Design the lower side rail of a welded machine stand, on which one end of a sliding motor plate rests. The rail is 390 mm long over its ends, where it meets cross rails squarely, with a leg standing on each corner and a foot 40 mm below the top face. The plate lies on the top face up to 5 mm from the outer side, and is held down by two M10 bolts, 95 mm either side of the rail's middle and 20 mm in, which pass through slots in the plate. Motor and plate weigh 26 kg, but the belts can lift this end with 0.6 kN; one rail serves each side of the stand in a dry, dusty shed, so 1,000 are made a year.

A sliding plate needs a level track, and its bolts need room for nuts beneath. Angle of 40 x 40 x 4 in S235 gives both: the top flange is the track, and the outer flange hangs down and stiffens it. The rail is sawn and drilled, then welded into the stand and coated with it.

Both ends are mitred, so the flanges of side and cross rails meet flush under the legs.

The belts' lift puts 300 N on each bolt, 100 mm from the nearer end. That makes 300 x 100 = 30 N m, or 20 N/mm² on about 1,500 mm³ at the hole.

The holes are plain 11 mm rounds, as the plate's slots already give the travel. At 20 mm from the outer face they leave almost 7 mm between the corners of an M10 nut and the hanging flange. They lie evenly about the middle, so the same rail fits either side of the stand.

The part in CadQuery (millimetres):

```python
"""Side low rail."""

import cadquery as cq

ANGLE, ANGLE_WALL = 40, 4
STAND_REAR = -150
STAND_FRONT = 240
STAND_L = STAND_FRONT - STAND_REAR
CLEARANCE = {4: 4.5, 5: 5.5, 6: 6.6, 8: 9, 10: 11, 12: 13.5}
DECK_BOLT_PITCH = 190
SIDES = (-1, 1)

length = STAND_L
top_holes = [(s * DECK_BOLT_PITCH / 2, ANGLE / 2) for s in SIDES]

# square root and toes, as the stock has them
inside = (
    cq.Workplane("XY")
    .box(length, ANGLE, ANGLE, centered=(True, False, False))
    .translate((0, ANGLE_WALL, -ANGLE - ANGLE_WALL))
)

# the plan, mitred at both ends
bar = (
    cq.Workplane("XY")
    .polyline([
        (-length / 2, 0),
        (length / 2, 0),
        (length / 2 - ANGLE, ANGLE),
        (-length / 2 + ANGLE, ANGLE),
    ])
    .close()
    .extrude(-ANGLE)
    .cut(inside)
)

result = (
    bar.faces(">Z")
    .workplane(origin=(0, 0, 0))
    .pushPoints(top_holes)
    .hole(CLEARANCE[10], ANGLE_WALL)
)
```
